- This bar takes the knocks at each end of a 770 mm wide patrol robot and carries a stick-on rubber contact strip, 30 mm high, along its front.
- Datum: middle of the bar's centre line; x across the robot, y outward.
- Two upright brackets, 8 thick, meet its back at x = ±134.6, square to the robot.
- The strip's lead leaves through the bar at x = 0, in a sleeve just under 8 mm.
- In a turn the ends swing widest, so they should lie 30 to 60 mm behind the middle. Beyond x = 200, steered tyres need everything further back than y = −60.
- It should reach at least 340 mm to each side.
- In a crash it must yield well before the frame's mounts, which bear 19 kN as a pair.
- Outdoors, all weathers. 200 a year.

The bar is meant to be the weak link, and a cheap one to exchange. It is one mild steel tube, 20 deep, 30 high and 2 thick, as high as the contact strip. Two short round tubes on its back are there to be crushed.

The brackets are 269 apart. Midway, at the lead's hole, the plastic moment of the round-cornered tube is about 983 mm³ x 235 MPa = 231 N m. A blow there bends it at about 4 x 231 / 0.269 = 3.4 kN, or a little more, as the round tubes hardly resist bending. The mounts bear 19.

Opposite a bracket the bar alone would be no weak link. A post there, or a flat wall across both brackets, would push straight into the mounts. The tube's top and bottom walls crush only at about 2 x 2 x 23 x 235 = 22 kN a bracket, and one mount bears 9.5. So an upright piece of mild steel round tube, 30 x 2.5 and 30 high, is welded between each bracket and the bar, on which it sits with a flat ground 0.5 deep. Bracket and flat are both some 8 wide, so it starts to flatten at about 235 x 2.5² x 30 / (13.75 - 4) = 4.5 kN. Its welds may raise that to 6, still below the mount's 9.5. After some 20 mm it is flat, and what is left of a harder crash still reaches the mounts.

The brackets keep their shape and place, so the bar and its strip stand 29.5 mm further out. The lead engineer is asked for the 59 mm that this adds to the robot's length, and the charging station's designer for contacts that reach 29.5 mm further over the front bar.

The middle is straight for 290 mm, so both round tubes land on a flat back. Then come two bends of 13° on a radius of 240, wide enough to roll without a special tool. Straight legs end at x = ±352, 41 mm behind the middle, with the back of the tube at about 51, clear of the tyres. One 8 mm hole through both walls passes the lead.

The model, in CadQuery:

```python
"""Bumper."""

import math
import cadquery as cq

BUMPER_BAR = (20, 30, 2)
BUMPER_FLAT = 130
BUMPER_BOW = 13
BUMPER_BEND_R = 240
BUMPER_LEG = 172
CRUSH_TUBE = (30, 2.5, 30)  # outside diameter, wall, height
CRUSH_X = 134.6  # in line with the brackets
CRUSH_FLAT = 0.5  # ground off each where it sits on the bar
SIDES = (-1, 1)


def polar(r, degrees, x=0, y=0):
    return x + r * math.cos(math.radians(degrees)), y + r * math.sin(math.radians(degrees))


def oblong(w, h, r):
    return cq.Sketch().rect(w, h).vertices().fillet(r)


def bumper_path():
    """Half of the bar's centre line: the flat's end, the bend's middle and end, and the tip."""
    bend = [polar(BUMPER_BEND_R, 90 - a, BUMPER_FLAT + 15, -BUMPER_BEND_R) for a in (0, BUMPER_BOW / 2, BUMPER_BOW)]
    return [*bend, polar(BUMPER_LEG - 15, -BUMPER_BOW, *bend[-1])]


def along_bumper(section):
    """Sweeps a section, whose x points away from the robot, from tip to tip."""
    right = bumper_path()
    left = [(-x, y) for x, y in right]
    path = (
        cq.Workplane("XY")
        .moveTo(*left[3])
        .lineTo(*left[2])
        .threePointArc(left[1], left[0])
        .lineTo(*right[0])
        .threePointArc(right[1], right[2])
        .lineTo(*right[3])
        .wire()
        .val()
    )
    dx, dy = polar(1, -BUMPER_BOW)
    tip = cq.Plane(origin=(*left[3], 0), xDir=(dy, dx, 0), normal=(-dx, dy, 0))
    return cq.Workplane(tip).placeSketch(section).sweep(path)


EDGE_LEAD = (8, -14)  # the sleeve of the edge's lead: its hole, and where it ends


def make_bumper():
    """A blow midway between the brackets bends it at about 3.4 kN, and one opposite a bracket flattens a round tube from about 4.5 kN, before the frame gives way. It is then exchanged."""
    (deep, high, wall), (d, t, tall) = BUMPER_BAR, CRUSH_TUBE
    bar = along_bumper(oblong(deep, high, wall + 1))
    bar = bar.cut(along_bumper(oblong(deep - 2 * wall, high - 2 * wall, 1)))
    bar = bar.cut(cq.Workplane("XZ").circle(EDGE_LEAD[0] / 2).extrude(deep, both=True))
    # the round tubes that the brackets are welded to
    tubes = (
        cq.Workplane("XY", origin=(0, 0, -tall / 2))
        .pushPoints([(s * CRUSH_X, CRUSH_FLAT - (deep + d) / 2) for s in SIDES])
        .circle(d / 2)
        .circle(d / 2 - t)
        .extrude(tall)
    )
    return bar.union(tubes)


result = make_bumper()
```
